- Lower half of a clamp for a motor's two leads. One lead may have to carry the whole motor, 40 N along it.
- Datum: the flat it lies on, z up; y rearward from the cable box's front, x from its middle.
- Leads: 6.2 thick, centres at x ±5.6 and z 4.4. They are to be squeezed to 5.2.
- Upper half, in the box: three ribs 1.4 thick at y 4.3, 7.2 and 10.1, tips at z 4.9, with hollows of radius 3.2 whose tops are at z 7.0.
- The box's channel is 18 wide. Rubber grommets end at y 3.6.
- The flat has two 2.5 holes at x ±5.6, y 7.2, about 3.9 deep.
- Up to 90 °C; 20,000 a year.

A squeeze to 5.2 below hollows at 7.0 puts this part's hollows at 1.8. Three ribs stand exactly under the box's three, with the same 1.4 thickness and 3.2 radius. Each jacket is pinched at three places and can bulge between them, which resists a pull better than one smooth jaw.

The ribs stand on a plate 17.6 x 7.2 and 1.1 thick, which drops into the channel and starts right behind the grommets. Two pegs, 2.35 across and 2.5 long, enter the holes and take the pull. Each stands straight under a lead, so the pull on one lead falls on one peg: at most 40 / 4.34 = 9.2 MPa in shear, still little for PA6-GF30.

A divider 1.6 wide keeps the leads apart. It rises to 4.9, where the box's ribs meet it, so closing the box also holds the saddle down and no screw is needed. The part is moulded with a small draft on ribs and divider, and its pegs are chamfered to find the holes.

The part in FreeCAD (millimetres):

```python
"""Lead saddle."""

import math

import FreeCAD as App
import Part
from FreeCAD import Vector

MOULD_DRAFT = 1
LEAD_IN = 0.5
TAP_DRILL = {3: 2.5, 4: 3.3, 5: 4.2}
BOX_L = 30
BOX_WALL = 2
LEAD_X = 5.6
LEAD_H = 4.4
CHANNEL_W = 18
GROMMET_FLANGE_T = 1.6
CLAMP_GAP, CLAMP_R, CLAMP_T, CLAMP_PITCH, CLAMP_RIBS = 5.2, 3.2, 1.4, 2.9, 3
CLAMP_Y = [BOX_WALL + GROMMET_FLANGE_T + CLAMP_T / 2 + CLAMP_PITCH * k for k in range(CLAMP_RIBS)]
CLAMP_L = CLAMP_Y[-1] - CLAMP_Y[0] + CLAMP_T
UPPER_JAW_H, LOWER_JAW_H = 4.9, 2.8  # where the ribs end above the seat
LEAD_SADDLE_W, LEAD_SADDLE_T, DIVIDER_T = CHANNEL_W - 0.4, 1.1, 1.6
SADDLE_PEG_D, SADDLE_PEG_L = TAP_DRILL[3] - 0.15, 2.5
SADDLE_PEGS = [(x, CLAMP_Y[1]) for x in (-LEAD_X, LEAD_X)]


def drafted_rib(width, length, y, root, tip):
    """A rib centred on (0, y), width by length at its root and drafted towards its tip."""
    inset = (tip - root) * math.tan(math.radians(MOULD_DRAFT / 2))
    w, l = width / 2, length / 2
    # makeWedge narrows along y, so the rib is stood up afterwards
    rib = Part.makeWedge(-w, root, -l, -l + inset, -w + inset, w, tip, l, l - inset, w - inset)
    rib.rotate(Vector(0, 0, 0), Vector(1, 0, 0), 90)
    rib.translate(Vector(0, y, 0))
    return rib


def jaws(way, root, tip):
    """The clamp's ribs from the height of their root to that of their tip, hollowed for both leads: way is 1 above the leads and -1 below."""
    width = CHANNEL_W + 1 if way > 0 else LEAD_SADDLE_W
    ribs = Part.makeCompound([drafted_rib(width, CLAMP_T, y, root, tip) for y in CLAMP_Y])
    z = LEAD_H + way * (CLAMP_GAP / 2 - CLAMP_R)
    for x in (-LEAD_X, LEAD_X):
        ribs = ribs.cut(Part.makeCylinder(CLAMP_R, BOX_L, Vector(x, 0, z), Vector(0, 1, 0)))
    return ribs


saddle = Part.makeBox(
    LEAD_SADDLE_W, CLAMP_L, LEAD_SADDLE_T,
    Vector(-LEAD_SADDLE_W / 2, CLAMP_Y[1] - CLAMP_L / 2, 0),
)
parts = jaws(-1, LEAD_SADDLE_T, LOWER_JAW_H).Solids
parts.append(drafted_rib(DIVIDER_T, CLAMP_L, CLAMP_Y[1], LEAD_SADDLE_T, UPPER_JAW_H))
for x, y in SADDLE_PEGS:
    r = SADDLE_PEG_D / 2
    shank = Part.makeCylinder(r, SADDLE_PEG_L - LEAD_IN, Vector(x, y, LEAD_IN - SADDLE_PEG_L))
    point = Part.makeCone(r - LEAD_IN, r, LEAD_IN, Vector(x, y, -SADDLE_PEG_L))
    parts += [shank, point]
saddle = saddle.multiFuse(parts).removeSplitter()

result = saddle
Part.show(result)
```
